To look ahead past a robot's front wheel, an infrared ranger hangs upright under a deck, and this part holds it there. Measure from the point on the deck's underside above the ranger's back: x to the right, y rearward, z up. The ranger's back lies at y = 0 with its centre at z −25.5. It is 13 wide and 44.5 long over its ears, with screw holes 37 apart. The deck is 5 mm thick and can be drilled to suit. Wheel modules sweep a 35 mm radius about vertical axes at (−40,−35) and (10.7,52.8), and another deck lies at z −53. Leads and handling may knock the lower end with 5 N. One a year is needed, indoors.

The space between two sweeping wheels asks for something slim, so I make a tee: a head 30 mm wide under the deck and a stem as wide as the ranger, 13 mm. The stem is 49 mm long. It backs the lower ear fully and ends 4 mm above the next deck. At 10 mm thick, the part clears the rear wheel's sweep by about 8 mm.

It is printed in ABS, lying on its back. The layers then run down the stem, and a fore-and-aft knock doesn't pull them apart. At the head, 5 N on a 38 mm lever bends a 13 x 10 mm section: 190/217 = 0.9 MPa. Corners at that junction have 2 mm radii.

Tapping screws into 2.3 mm pilots need no nuts where fingers don't reach. Two come down through the deck into pilots in the head, 22 mm apart and 9.5 mm deep, so the bracket can't turn. Two more, 37 mm apart, hold the ranger.

The part in build123d (millimetres):

```python
"""Front sensor bracket. A tee that hangs from z = 0, with the ranger on its face at y = 0."""

from build123d import *

TAPPING_PILOT = 2.3
PILOT_DEPTH = 9.5
RANGER_W = 13
RANGER_HOLES = 37
HANGER_L = 49
HANGER_T = 10
HANGER_HEAD = (30, 11)
HANGER_SCREWS = 22
HANGER_DROP = 25.5


def row(count, pitch):
    return [((k - (count - 1) / 2) * pitch, 0) for k in range(count)]


with BuildPart() as bracket:
    with BuildSketch(Plane.XZ) as tee:
        Rectangle(*HANGER_HEAD, align=(Align.CENTER, Align.MAX))
        Rectangle(RANGER_W, HANGER_L, align=(Align.CENTER, Align.MAX))
        fillet(tee.vertices().group_by(Axis.Y)[0] + tee.vertices().group_by(Axis.Y)[1], 2)
        with Locations((0, -HANGER_DROP)), GridLocations(1, RANGER_HOLES, 1, 2):
            Circle(TAPPING_PILOT / 2, mode=Mode.SUBTRACT)
    extrude(amount=-HANGER_T)
    with Locations((0, HANGER_T / 2)), Locations(*row(2, HANGER_SCREWS)):
        Hole(TAPPING_PILOT / 2, PILOT_DEPTH)

result = bracket.part
```
